The lower hinge block of a printer's door is held by one M3 countersunk screw, which passes through the pane from outside. This part goes between the screw's head and the pane.
- The pane is 3 mm acrylic, bent to an outside radius of 90 mm about an upright axis. Its hole is 3.4 mm.
- The screw has a 90° head and is 10 mm long. It ends in an insert whose mouth lies 3.1 mm behind the pane's outer face and which is 6 mm deep.
- The door weighs about 1 kg, so the joint carries 10 N downward, besides the screw's own clamping force.
- The head must not wedge the acrylic apart, nor stand out where a hand brushes past.
- Indoor use, in plain view.
- Needed: 200 a year.

A conical head would split acrylic if it sat in the pane, so the cone goes into metal. The boss is a disc turned from 6061 bar, countersunk and parted off in one set-up, then anodised to suit a visible place.

It is 2 mm thick. The 90° countersink, 6.8 mm across at the face and 3.4 mm at the hole, takes 1.7 mm of that and sinks the head flush. The 10 mm screw then reaches about 5 mm into the insert.

The diameter is 18 mm. The back is flat and the pane is round, so the disc bears along an upright line, 7.3 mm above the hole and 7.3 mm below it, and its sides stand off by 9² / 180 = 0.45 mm. A hollow back would bear better but would need a second set-up; at 10 N, with the screw only lightly tightened, I accept the line. The outer edge has a 0.4 mm chamfer for the hand.

The part in build123d (millimetres):

```python
"""Pivot boss. Spreads the load of the lower pivot's screw over the pane."""

from build123d import *

BOSS_D = 18
BOSS_T = 2
CLEAR = {2: 2.4, 3: 3.4, 4: 4.5, 5: 5.5}
CSK_D = 6.8
LEAD = 0.4  # lead-in chamfers and broken edges
UP = (Align.CENTER, Align.CENTER, Align.MIN)

with BuildPart() as boss:
    Cylinder(BOSS_D / 2, BOSS_T, align=UP)
    chamfer(boss.edges().sort_by(Axis.Z)[-1], LEAD)
    with Locations((0, 0, BOSS_T)):
        CounterSinkHole(CLEAR[3] / 2, CSK_D / 2, counter_sink_angle=90)

result = boss.part
```
